At the elbow of a small robot arm, one piece passes the turret's level on to the gripper. It turns freely on an M3 screw at the elbow. With x forward and z up from there, the rod from the turret pivots on an M3 screw at (-33.7, 17.5) and the rod to the gripper on another at (9.9, 16.8), one on each side of the piece, and both screws are held by it. Each rod pulls or pushes with less than 2 N. The arm needs one, so 2,000 a year, and every gram here loads the shoulder motor.

With forces under 2 N, weight matters more than strength. I cut the piece by laser from 3 mm acrylic and keep material only round the three pivots and between them.

Each corner is a round of 4.2 mm radius. That leaves 2.6 mm of sheet round the elbow's 3.2 mm running hole and 2.9 mm round the two 2.6 mm holes, where the rod screws form their threads. The threads use the full 3 mm, six turns of M3, so the screws stand firm while the rods turn on them.

The three edges are hollow arcs of 22, 68 and 52 mm radius, the smallest on the shortest side. Each runs tangent into the corner rounds. The outline therefore has no notch where acrylic could start to crack, and it sheds weight that straight sides would carry.

The part in CadQuery (millimetres):

```python
"""Triangle, drawn flat: the elbow pivot is the origin, x points forward, and y here is the brief's z, up."""

import math
import cadquery as cq


def polar(start, length, angle):
    """The point that lies a length from start, at an angle above x."""
    return (start[0] + length * math.cos(math.radians(angle)), start[1] + length * math.sin(math.radians(angle)))


T = 3  # extruded acrylic sheet, within 0.15
RUN_HOLE = 3.2  # an M3 screw passes or turns in it
TIGHT_HOLE = 2.6  # an M3 screw forms its thread in it
BACK_ARM, BACK_ANGLE = 38, 152.5  # from the elbow to the triangle's rear pivot
FRONT_ARM, FRONT_ANGLE = 19.5, 59.5  # to its front pivot
TRIANGLE_R, TRIANGLE_HOLLOWS = 4.2, (22, 68, 52)  # corners; front, top and rear edges

pivots = [
    cq.Vector(0, 0),
    cq.Vector(*polar((0, 0), FRONT_ARM, FRONT_ANGLE)),
    cq.Vector(*polar((0, 0), BACK_ARM, BACK_ANGLE)),
]
edges = []  # each hollow edge runs tangent into the rounds at its two pivots
for a, b, hollow in zip(pivots, pivots[1:] + pivots[:1], TRIANGLE_HOLLOWS):
    along = (b - a).normalized()
    out = cq.Vector(along.y, -along.x)
    centre = (a + b) * 0.5 + out * math.sqrt((hollow + TRIANGLE_R) ** 2 - (b - a).Length ** 2 / 4)
    edges.append((
        a + (centre - a).normalized() * TRIANGLE_R,
        centre - out * hollow,
        b + (centre - b).normalized() * TRIANGLE_R,
    ))
middle = (pivots[0] + pivots[1] + pivots[2]) * (1 / 3)

triangle = cq.Workplane("XY").moveTo(edges[-1][2].x, edges[-1][2].y)
for k, pivot in enumerate(pivots):
    triangle = (
        triangle
        .threePointArc(pivot + (pivot - middle).normalized() * TRIANGLE_R, edges[k][0])
        .threePointArc(edges[k][1], edges[k][2])
    )
triangle = (
    triangle.close()
    .moveTo(0, 0).circle(RUN_HOLE / 2)
    .pushPoints([(p.x, p.y) for p in pivots[1:]]).circle(TIGHT_HOLE / 2)
    .extrude(T)
)

result = triangle
```
